Please design the base of a tall, narrow ball launcher on castors. It joins four castors to the frame above and is also the ballast: the machine weighs 18 kg, stands 1.56 m high and must not tip on a 10 degree slope, so we want 4 to 5.5 kg here.

Datum: the column's axis, x to the rear, z = 0 on the castors' seats.
- Castors: stems M10 x 15, upward, at (116, ±156) and (-210, ±74). They swivel freely just below z = 0, so nothing may hang lower.
- Frame: a 3 mm steel plate lies on z = 25, over x -247 to 143 and y -34 to 28. Six M5 x 12 screws come down through it at x = -225, -170 and 85, each at y = -22 and 10.

Two castors may carry the whole weight, 90 N each, with knocks from door sills. Dry halls; bare feet and shins come near it. 1,500 a year.

The part has to be heavy, low and stiff between four wide-set points. Grey iron cast in sand gives that cheaply in one piece.

The outline is wide only at the castors: 366 mm behind, 204 in front, 108 at the waist. A 7 mm deck of about 0.07 m² gives 490 cm³, and the skirt, about 6 mm thick, and the bosses add some 170. At 7.2 g/cm³ that is about 4.7 kg.

Each castor has a 22 mm boss, which leaves 6 mm of iron round the M10 thread. The hole stops 20 mm up, so 5 mm of deck closes it. The frame's screws reach 9 mm into the iron; 12 mm deep bosses give them full thread where the deck alone has 7.

Skirt and bosses have 2 degrees of draft to leave the sand. The top edge is rounded 6.5 mm and the skirt's lower edge 1 mm, for shins and feet. A shallow arch lifts the skirt along the waist. Castor seats are machined flat and chamfered, and the whole is powder coated.

The part in CadQuery (millimetres):

```python
"""Chassis. Its iron keeps the machine upright on a slope of 10 degrees, with the castors trailing uphill and the two side wings of the machine's catch net both folded or both spread."""

import math
import cadquery as cq

LEAD_IN = 0.5
CHASSIS_H, CHASSIS_SKIN, CHASSIS_ARCH = 25, 7, [(-182, -1), (-152, 12, 20), (-12, 12, 20), (24, -1)]
CHASSIS_SIDE = [(146, 161, 15), (132, 183, 12), (82, 183, 15), (76, 108, 60), (15, 54, 60), (-158, 54, 25), (-178, 102, 30), (-253, 102, 42)]
CASTORS = [(116, -156, 190), (116, 156, 180), (-210, -74, 175), (-210, 74, 180)]  # x, y, the way it trails
CHASSIS_SCREWS, CHASSIS_BOSS_H = [(x, y) for x in (-225, -170, 85) for y in (-22, 10)], 12
CASTOR_BOSS_D = 22
CASTOR_THREAD = 17.5
SKIRT_EDGE = 1


def outline(corners):
    """A closed wire through corners (x, y), rounded where a corner is (x, y, radius)."""
    spots, ends, edges = [cq.Vector(*c[:2]) for c in corners], [], []
    for k, corner in enumerate(corners):
        here = spots[k]
        if len(corner) < 3 or not corner[2]:
            ends.append((here, None, here))
            continue
        back, on = (spots[k - 1] - here).normalized(), (spots[(k + 1) % len(spots)] - here).normalized()
        half = math.acos(back.dot(on)) / 2
        reach, middle = corner[2] / math.tan(half), (back + on).normalized() * (corner[2] * (1 / math.sin(half) - 1))
        ends.append((here + back * reach, here + middle, here + on * reach))
    for k, (start, middle, end) in enumerate(ends):
        if middle is not None:
            edges.append(cq.Edge.makeThreePointArc(start, middle, end))
        following = ends[(k + 1) % len(ends)][0]
        if (following - end).Length > 1e-6:
            edges.append(cq.Edge.makeLine(end, following))
    return cq.Wire.assembleEdges(edges)


def symmetric(side):
    """Corners of an outline that is mirrored about the x axis."""
    return [*side, *[(c[0], -c[1], *c[2:]) for c in reversed(side)]]


def shifted(corners, by):
    """The corners of a closed outline moved sideways, to the left of their way; the radii follow."""
    spots, out = [cq.Vector(*c[:2]) for c in corners], []
    for k, corner in enumerate(corners):
        before = (spots[k] - spots[k - 1]).normalized()
        after = (spots[(k + 1) % len(spots)] - spots[k]).normalized()
        spot = spots[k] + cq.Vector(0, 0, 1).cross(before + after) * (by / (1 + before.dot(after)))
        radius = max(corner[2] - by * math.copysign(1, before.cross(after).z), 0) if len(corner) > 2 and corner[2] else 0
        out.append((spot.x, spot.y, radius))
    return out


def lean(depth, draft):
    return depth * math.tan(math.radians(draft))


def prism(corners, z0, z1, draft, edge=0):
    """The outline at z0, drawn to z1; draft narrows it that way, and edge rounds its upper end."""
    near = outline(corners).moved(cq.Location((0, 0, z0)))
    far = outline(shifted(corners, lean(abs(z1 - z0), draft))).moved(cq.Location((0, 0, z1)))
    body = cq.Workplane(obj=cq.Solid.makeLoft([near, far], True))
    return body.faces(">Z").edges().fillet(edge) if edge else body


def upright(corners):
    """The outline through corners (x, z), ready to be extruded or revolved."""
    wire = outline(corners).moved(cq.Location(cq.Plane.XZ()))
    return cq.Workplane("XZ").newObject([wire]).toPending()


CHASSIS = symmetric(CHASSIS_SIDE)
CHASSIS_UNDER = CHASSIS_H - CHASSIS_SKIN
CASTOR_SEATS = [castor[:2] for castor in CASTORS]


def cast_boss(d, foot, edge=0):
    """A boss that hangs from the chassis' deck, with a fillet at its root."""
    under = CHASSIS_UNDER
    profile = [(0, foot), (d / 2, foot, edge), (d / 2 + lean(under - foot, 2), under, 3), (d / 2 + 4, under), (d / 2 + 4, under + 1), (0, under + 1)]
    return upright(profile).revolve(360, (0, 0, 0), (0, 1, 0))


def drill(d, spots, depth):
    return cq.Workplane("XY").pushPoints(spots).circle(d / 2).extrude(depth)


chassis = (
    prism(CHASSIS, CHASSIS_UNDER, CHASSIS_H, 2, 6.5)
    .union(prism(CHASSIS, CHASSIS_UNDER, 0, 2))
    .cut(prism(shifted(CHASSIS, 6), 0, CHASSIS_UNDER, 2, 3))
    .cut(upright(CHASSIS_ARCH).extrude(200, both=True))
)

sole = [edge for face in chassis.faces().vals() if face.normalAt().z < -0.5 and face.Center().z < CHASSIS_UNDER - 3 for edge in face.Edges()]
rim = [edge for edge in sole if sum(edge.isSame(other) for other in sole) == 1]
chassis = chassis.newObject(rim).fillet(SKIRT_EDGE)

for x, y in CASTOR_SEATS:
    chassis = chassis.union(cast_boss(CASTOR_BOSS_D, 0).translate((x, y, 0)))
for x, y in CHASSIS_SCREWS:
    chassis = chassis.union(cast_boss(13, CHASSIS_H - CHASSIS_BOSS_H, SKIRT_EDGE).translate((x, y, 0)))

chassis = (
    chassis.edges("%CIRCLE")
    .filter(lambda edge: abs(edge.radius() - CASTOR_BOSS_D / 2) + abs(edge.Center().z) < 1e-4)
    .chamfer(LEAD_IN)
    .cut(drill(10, CASTOR_SEATS, CASTOR_THREAD))  # castor stems M10 x 15
    .cut(drill(8.5, CASTOR_SEATS, CASTOR_THREAD + 2.5))
    .cut(drill(5, CHASSIS_SCREWS, CHASSIS_H))
)
for d, spots, foot in ((10, CASTOR_SEATS, 0), (5, CHASSIS_SCREWS, CHASSIS_H - CHASSIS_BOSS_H)):
    cone = cq.Solid.makeCone(d / 2 + LEAD_IN, d / 2 - LEAD_IN, 2 * LEAD_IN)
    for x, y in spots:
        chassis = chassis.cut(cq.Workplane(obj=cone.moved(cq.Location((x, y, foot)))))

result = chassis
```
